A lathe tool holder hangs on its post from one nut, and turning that nut by finger sets the tool's height. Please design the nut.

It runs on a vertical M10 x 1 stud; take the stud's axis and the nut's underside as datum. The post's flat top begins 6.25 mm behind the axis, and the nut must land on it squarely. Two M8 screws stand 16.6 mm to either side and 2.3 mm forward of the axis; they rise past the nut when backed out. On top lies a wave washer, 15 mm outside and 10.3 mm bore, and a lock nut jams down through it with 2.5 kN. The stud leaves at most 7 mm for the nut's height.

The holder and tool weigh under 1 kg. Fingers and threads will be oily, with chips about. We need 6,000 a year.

Landing squarely matters most, so the nut is turned from bar with stop face and thread cut in one chucking. The load is light: 2.5 kN over half the thread's cylinder, 2,500 / (π × 10 × 3.8 × 0.5), is about 42 MPa. Free-cutting 11SMnPb30 is ample, and it knurls and taps cleanly. Black oxide with oil limits rust.

The stop face is 19 mm across, so it reaches 9.5 mm from the axis and covers 3.25 mm of the post's top. It stands 0.6 mm below the rim, which keeps any burr from the knurl off the post.

The rim is 21.5 mm across, leaving 2 mm to the screws as they back out. A diamond knurl, 0.25 mm deep, gives oily fingers a grip, with 0.4 mm chamfers beside it. The nut is 4.8 mm thick overall, inside the 7 mm allowed. Both mouths of the bore are countersunk to 11 mm, which leaves a flat ring for the washer.

The model, in CadQuery:

```python
"""Knurled nut. Its stop face lands on the flat top of the tool post."""

import cadquery as cq

STUD_D = 10
STUD_SINK_D = 11
KNURL_D, KNURL_THICK, KNURL_CHAMFER = 21.5, 4.8, 0.4
KNURL_TEETH, KNURL_DEPTH, KNURL_HELIX = 84, 0.25, 30  # diamond knurl DIN 82 RGE 0.8
STOP_D, STOP_HEIGHT, STOP_R = 19, 0.6, 0.4  # raised stop face under the rim

nut = (
    cq.Workplane("XY", origin=(0, 0, STOP_HEIGHT))
    .circle(KNURL_D / 2)
    .extrude(KNURL_THICK - STOP_HEIGHT)
    .edges("%CIRCLE")
    .chamfer(KNURL_CHAMFER)
    .union(cq.Workplane("XY").circle(STOP_D / 2).extrude(STOP_HEIGHT))
)
nut = nut.edges(cq.selectors.RadiusNthSelector(0)).edges(">Z").fillet(STOP_R)
for side in (">Z", "<Z"):
    nut = nut.faces(side).workplane().cskHole(STUD_D, STUD_SINK_D, 90)

# Knurl: 90 degree grooves of both hands
for helix in (KNURL_HELIX, -KNURL_HELIX):
    groove = (
        cq.Workplane("XY")
        .box(2 * KNURL_DEPTH, 2 * KNURL_DEPTH, KNURL_THICK, centered=(False, False, True))
        .rotate((0, 0, 0), (0, 0, 1), -45)
        .rotate((0, 0, 0), (1, 0, 0), helix)
        .val()
    )
    grooves = (
        cq.Workplane("XY", origin=(0, 0, (STOP_HEIGHT + KNURL_THICK) / 2))
        .polarArray(KNURL_D / 2 - KNURL_DEPTH, 0, 360, KNURL_TEETH)
        .eachpoint(lambda loc: groove.moved(loc), useLocalCoordinates=True)
    )
    nut = nut.cut(grooves)

result = nut
```
